This is the moving handle of an eyelash curler. A forefinger pulls one end, and the other end lifts a link that closes the jaws. Datum is the pivot axis, with X along the arm toward the link.

The arm works in a 3 mm slot between two cheeks that reach 4.8 mm from the pivot, on a 1.9 mm pin. At x = 12.3 it carries a link of 1.5 mm wire, bent to a 2.5 mm centreline radius. The link is threaded through as plain wire and must turn about 40°. The finger acts near x -42, z -22 with up to 10 N, through an opening of at least 13 x 20 mm. That makes 38 N at the link, and up to 48 N when it is forced open. Shut, the other handle runs from the pivot 63.5° below the -X line; keep the two finger openings 8 mm apart.

Bathroom use. Our flattening dies need half a wire diameter between neighbouring wires. We build 300,000 a year.

The finger end wants a smooth loop and the pivot end a thin, deep arm, and one wire can give both. I use 2.2 mm stainless 304, drawn to about 600 MPa, because the doubled shank behind the arm sees around 195 MPa at 10 N and the loop, so near the finger, less.

Both ends are flattened to 0.88 mm. They stand 1.1 mm apart for the die, which makes the arm 2.86 mm thick and leaves 0.14 mm of play in the slot. A press stroke trims them to 3.8 mm wide. Round the 2 mm pivot hole that gives about 130 MPa.

The arm narrows to 3 mm at a square shoulder 5.9 mm behind the pivot, where the thicker neck is clear of the cheeks. The link's bend takes up about 2.2 mm as it passes through both flats, so its hole is 2.3 mm. An elbow of 48.5° leads the shank down to the finger and still leaves it 15° short of the other handle.

CAD program (CadQuery, mm):

```python
"""Lever."""

import math

import cadquery as cq

WIRE = 2.2
ARM = 12.3
ARM_TIP = 14.4
ARM_W, TAPER_BEHIND = 3.8, 1  # the trimmed arm narrows from here to its shoulder
SHOULDER_BEHIND, SHOULDER_W, NECK_T = 5.9, 3, 1.6
NOSE_TOP_R, NOSE_BOTTOM_R = 1.8, 1
LINK_HOLE = 2.3  # the bent link threads through it before its collars are upset
FLAT_T, FLAT_RAMP, FLAT_BEHIND = 0.4 * WIRE, 1.2 * WIRE, 4.4  # the flats as pressed, before they are trimmed
FLAT_GAP = WIRE / 2  # the flattening die needs this room between the two flats
ELBOW_AT, ELBOW_ANGLE, ELBOW_R, ELBOW_HALF = 10.4, 48.5, 4.5, 1.5  # two bends, this far from the corner, spread the strands to the flats
STRAND_PLAY = 0.02  # behind the elbow the strands bear on each other, and so hold the flats apart
LEVER_LOOP = [(47, 0, 8), (48, 14, 8.5), (30, 23, 9.5), (23, 0, 6.5)]
RIVET_D = 1.9
PIVOT_PLAY = 0.1
SIDES = (1, -1)
ARM_STRAND, LEVER_STRAND = (WIRE + FLAT_GAP) / 2, (WIRE + STRAND_PLAY) / 2


def bent_wire(corners, d):
    """A round wire through corners (point, bend radius)."""
    points = [point for point, _ in corners]
    edges, start = [], points[0]
    for before, (corner, r), after in zip(points, corners[1:-1], points[2:]):
        u, v = (corner - before).normalized(), (after - corner).normalized()
        setback = r * math.tan(u.getAngle(v) / 2)
        bend_start, bend_end = corner - u * setback, corner + v * setback
        edges.append(cq.Edge.makeLine(start, bend_start))
        edges.append(cq.Edge.makeTangentArc(bend_start, u, bend_end))
        start = bend_end
    edges.append(cq.Edge.makeLine(start, points[-1]))
    path = cq.Wire.assembleEdges(edges)
    return (
        cq.Workplane(cq.Plane(points[0], normal=points[1] - points[0]))
        .circle(d / 2)
        .sweep(path, transition="transformed")
    )


def finger_loop(rows, root, along, out, neck):
    """The corners of a loop, which crosses over from the far strand to the near one."""
    return [(root + along * s + out * o + cq.Vector(0, neck * y, 0), r) for (s, o, r), y in zip(rows, (1, 0.2, -1, -1))]


def lever_corners(tip):
    angle = math.radians(ELBOW_ANGLE)
    elbow = cq.Vector(-ELBOW_AT, 0, 0)
    along = cq.Vector(-math.cos(angle), 0, -math.sin(angle))
    out = cq.Vector(-math.sin(angle), 0, math.cos(angle))
    far, near = ([(cq.Vector(tip, side * ARM_STRAND, 0), 0), (elbow + cq.Vector(ELBOW_HALF, side * ARM_STRAND, 0), ELBOW_R),
                  (elbow + along * ELBOW_HALF + cq.Vector(0, side * LEVER_STRAND, 0), ELBOW_R)] for side in SIDES)
    return far + finger_loop(LEVER_LOOP, elbow, along, out, LEVER_STRAND) + near[::-1]


def arm_flat():
    """One flat of the lever's arm as it is trimmed, from its square shoulder to its rounded nose."""
    return (
        cq.Workplane("XZ")
        .workplane(offset=FLAT_GAP / 2)
        .moveTo(ARM_TIP, 0)
        .lineTo(ARM_TIP, ARM_W / 2)
        .lineTo(-TAPER_BEHIND, ARM_W / 2)
        .tangentArcPoint((-SHOULDER_BEHIND, SHOULDER_W / 2), relative=False)
        .lineTo(-SHOULDER_BEHIND, 0)
        .mirrorX()
        .moveTo(0, 0)
        .circle((RIVET_D + PIVOT_PLAY) / 2)
        .moveTo(ARM, 0)
        .circle(LINK_HOLE / 2)
        .extrude(FLAT_T)
        .edges(">X and >Z")
        .fillet(NOSE_TOP_R)
        .edges(">X and <Z")
        .fillet(NOSE_BOTTOM_R)
    )


lever = bent_wire(lever_corners(-FLAT_BEHIND - FLAT_RAMP), WIRE)

# Each strand runs through a short neck to the shoulder of its flat
for side in SIDES:
    neck = (
        cq.Workplane("YZ", origin=(-FLAT_BEHIND - FLAT_RAMP, 0, 0))
        .moveTo(side * ARM_STRAND, 0)
        .circle(WIRE / 2)
        .workplane(offset=FLAT_BEHIND + FLAT_RAMP - SHOULDER_BEHIND)
        .moveTo(side * (FLAT_GAP + NECK_T) / 2, 0)
        .rect(NECK_T, WIRE)
        .loft()
    )
    lever = lever.union(neck)

flat = arm_flat()
lever = lever.union(flat).union(flat.mirror("XZ"))

result = lever
```
